Two spray pipes hang under a round carrier tube in plastic twin clamps. We need the piece between tube and clamp.

From the tube's axis: the tube is stainless, 50 mm in diameter with a 2 mm wall. The clamp's flat top lies 46 mm below the axis and measures 30 mm along the tube by 80 mm across. One M8 bolt runs straight down through tube, piece and clamp, on the centre line. A sleeve inside the tube, 12 mm in diameter with a 9 mm bore, brings the bolt's force to its lower wall; allow 10 kN of clamping. Each position carries about 50 N of pipe and water.

The clamp must not rock or turn the tube's wall in. Spray and fertiliser wet everything. We use 420 a year.

The gap under the tube is 46 - 25 = 21 mm, with a round face above and a flat one below. I fill it with a 32 mm square block of 6061-T6, 26 mm high, so that its flanks rise 5 mm beside the tube and stop it rocking.

The seat is milled to the tube's 50 mm diameter and is 30 mm wide across its top. The sleeve sets 10 kN on a ring 12 mm across outside and 9 mm inside, which the 2 mm wall widens to about 16 mm. There the seat bears about 73 MPa, well under the 240 MPa that 6061-T6 stands before it yields, and it backs the wall closely, so that the wall is not turned in. The foot covers the clamp's full 30 mm width. A 9 mm hole passes the bolt.

Blocks are sawn from bar, and a ball mill cuts the seat. For 420 small pieces a year that is cheaper to start than an extrusion die or a mould, and aluminium will not creep under the bolt as plastic can. Anodising protects it from the fertiliser, except where the stainless tube or bolt breaks the film: there the wet aluminium would pit. So the seat and the bolt's hole are coated with water-resistant grease when the block is fitted.

The part in CadQuery (millimetres):

```python
"""Saddle. Its foot lies on z = 0, the clamp's flat top; the tube's axis runs along x at z = 46."""

import cadquery as cq

CLEAR = {3: 3.2, 4: 4.5, 5: 5.5, 6: 6.6, 8: 9, 12: 13.5, 14: 15}
CARRIER_D = 50
SADDLE_W, SADDLE_H = 32, 21

SADDLE_TOP = SADDLE_H + 5

saddle = (
    cq.Workplane("XY")
    .rect(SADDLE_W, SADDLE_W)
    .circle(CLEAR[8] / 2)
    .extrude(SADDLE_TOP)
)
carrier = (
    cq.Workplane("YZ")
    .center(0, SADDLE_H + CARRIER_D / 2)
    .circle(CARRIER_D / 2)
    .extrude(SADDLE_W, both=True)
)

result = saddle.cut(carrier)
```
